A 19 mm wide camera sits between two upright side pieces at the nose of a racing drone; this is the right-hand one, 500 a year. It stands between plates 30 mm apart. The lower plate has a slot 8.1 x 2.3 mm, the upper one a slot 4.1 x 2.3 mm, 9 mm farther back; both slots are centred 1 mm outside the camera's side, and both plates are 2 mm thick or more. The camera's M2 side thread lies 4 mm ahead of the lower slot's centre and 19.65 mm above the lower plate. Pilots turn the camera by hand between races, and it must then hold its angle; it weighs 5.5 g and sees 120 m/s². Only 2.9 mm is free between the camera's side and a roof post just behind the pivot.

With 2.9 mm of room, a 2 mm sheet fits and leaves 0.9 mm to the post. The cheek is routed from phenolic laminate. One M2 screw serves as pivot and clamp: slacken it, turn the camera, tighten it again. Its head is countersunk, so nothing stands out toward the post. The camera's inertia is only 0.0055 x 120 = 0.66 N; even 10 mm from the pivot that turns it with only 6.6 N·mm. A screw tightened to a modest 50 N presses the cheek on the camera at a mean radius of about 1.5 mm; with a friction of 0.2 that holds 0.2 x 50 x 1.5 = 15 N·mm, so friction on this side alone should hold it.

Tabs at foot and head stand in the slots and fix the cheek's position. They are 1.8 mm tall, so they stay below the far face of a 2 mm plate. Their tips are rounded and chamfered to find the slots, and their root corners are drilled 1.2 mm so that the shoulders seat flat. The body is 30.1 mm high, 0.1 mm more than the gap, so the plates pinch it. A window saves weight.

CAD program (build123d, mm):

```python
"""Right cheek, lying with its outer face up at z = 0.

x runs toward the tail, from a point 32 mm behind the lower slot's centre. y runs up from the shoulders at the foot,
drawn 0.05 mm (half the pinch) below the lower plate's upper face; so the pivot at y = 19.7 is 19.65 above that plate.
"""

import math
from build123d import *

POST_L = 30
M2_CLEAR = 2.2
RELIEF_D, RELIEF_INSET = 1.2, 0.35  # drilled corners of tabs and slots
CHEEK_T = 2
CHEEK_PINCH = 0.1  # the cheeks stand taller than the posts, so the top screws clamp them between the plates
CHEEK_H = POST_L + CHEEK_PINCH
CHEEK_TOE, CHEEK_FRONT = -41.3, -40.1
CHEEK_BACK = [(-24, 0, 0.5), (-26.5, 12, 14), (-19, 27, 3), (-19, CHEEK_H, 0.5)]
CHEEK_WINDOW = [(-36.5, 3.5, 1.5), (-28, 3.5, 1.5), (-31, 14, 1.5), (-36.5, 14, 1.5)]
FOOT_TAB_Y, FOOT_TAB_L = -32, 8
HEAD_TAB_Y, HEAD_TAB_L = -23, 4
TAB_H, TAB_R, TAB_CHAMFER = 1.8, 0.6, 0.4  # the tip is rounded and chamfered to find its slot
PIVOT_Y, PIVOT_H = -36, 19.7
PIVOT_SINK_D = 4.5  # ISO 10642 M2 head


def outline(corners):
    """A face bounded by straight lines from corner to corner, each corner rounded by its own radius."""
    bends = []
    for before, (x, y, r), after in zip(corners[-1:] + corners[:-1], corners, corners[1:] + corners[:1]):
        at = Vector(x, y)
        a, b = (Vector(before[:2]) - at).normalized(), (Vector(after[:2]) - at).normalized()
        half = math.acos(a.dot(b)) / 2
        bends.append((at + a * (r / math.tan(half)), at + (a + b).normalized() * (r / math.sin(half) - r), at + b * (r / math.tan(half))))
    edges = []
    for (start, middle, end), following in zip(bends, bends[1:] + bends[:1]):
        if (end - start).length > 1e-6:
            edges.append(Edge.make_three_point_arc(start, middle, end))
        if (following[0] - end).length > 1e-6:
            edges.append(Edge.make_line(end, following[0]))
    face = Face(Wire(edges))
    return face if face.normal_at().Z > 0 else -face


TAB_TIPS = (-TAB_H, CHEEK_H + TAB_H)


def cheek_layout(hand):
    """Corners, window, tab reliefs and pivot of a cheek that lies with its outer face up."""
    def tab(y, length, root, way):
        a, b = y - way * length / 2, y + way * length / 2
        corners = [(a, root, 0), (a, root - way * TAB_H, TAB_R), (b, root - way * TAB_H, TAB_R), (b, root, 0)]
        return corners, [(a - way * RELIEF_INSET, root - way * RELIEF_INSET), (b + way * RELIEF_INSET, root - way * RELIEF_INSET)]

    foot, foot_reliefs = tab(FOOT_TAB_Y, FOOT_TAB_L, 0, 1)
    head, head_reliefs = tab(HEAD_TAB_Y, HEAD_TAB_L, CHEEK_H, -1)
    corners = [(CHEEK_TOE, 0, 0.5), *foot, *CHEEK_BACK, *head, (CHEEK_FRONT, CHEEK_H, 0.5)]
    return [[(hand * x, *rest) for x, *rest in points] for points in (corners, CHEEK_WINDOW, foot_reliefs + head_reliefs, [(PIVOT_Y, PIVOT_H)])]


hand = 1

corners, window, reliefs, pivot = cheek_layout(hand)
with BuildPart() as part:
    with BuildSketch():
        add(outline(corners))
        add(outline(window), mode=Mode.SUBTRACT)
    extrude(amount=-CHEEK_T)
    with BuildSketch(Plane.YZ):
        with Locations(*[(tip, face) for tip in TAB_TIPS for face in (0, -CHEEK_T)]):
            RegularPolygon(TAB_CHAMFER, 4)
    extrude(amount=-CHEEK_TOE, both=True, mode=Mode.SUBTRACT)
    with Locations(*reliefs):
        Hole(RELIEF_D / 2)
    with Locations(*pivot):
        CounterSinkHole(M2_CLEAR / 2, PIVOT_SINK_D / 2, counter_sink_angle=90)

result = part.part
```
